- Keeps the roots of 36 inserting blades in their holder. One per machine, 40 a year.
- Holder: 104 mm across and 28 mm long. Between its flutes stand 36 lands, each 2.4 mm wide.
- Blade roots: they lie in the flutes on 3 mm dowels that point outward. Under this part they end at a diameter of 103.97 mm; ahead of the holder they rise again.
- Without a cover the roots could lift off their dowels. The drive's push of 1.26 kN goes through the dowels, not through this part.
- Surroundings: holder and blades travel 90 mm inside a ring of fixed wedge guides, which leave a free diameter of 109.96 mm.
- It must stay on through every stroke, about 50 an hour, without lubrication.

Only about 3 mm are free between the holder and the fixed guides, which is too little for screw heads. A plain pressed ring needs none. It is turned from 42CrMo4 tube in one chucking, so bore and outside run true, and parted off.

The outside is 109 mm, which leaves nearly 0.5 mm to the guides on each side. The wall is then 2.5 mm.

The bore is 103.97 mm, 0.03 mm under the holder's size. Even if the holder didn't give at all, the hoop stress would be 0.03 / 104 × 210,000 = 61 MPa, which this steel holds without yielding. The ring grips the lands; the roots just lie beneath it, so pressing it on doesn't force the blades out of line.

It is 28 mm long like the holder. It covers the whole root and ends where the blades begin to rise.

The model, in CadQuery:

```python
"""Blade ring. Pressed over the holder's lands, it keeps the blades' roots in their flutes and on their dowels."""

import cadquery as cq

PRESS = 0.03
HOLDER_R = 52
HOLDER_L = 28
BLADE_RING_D = 109


def collar(inside, outside, length):
    """A plain ring, along z from 0."""
    return cq.Workplane("XY").circle(outside / 2).circle(inside / 2).extrude(length)


result = collar(2 * HOLDER_R - PRESS, BLADE_RING_D, HOLDER_L)
```
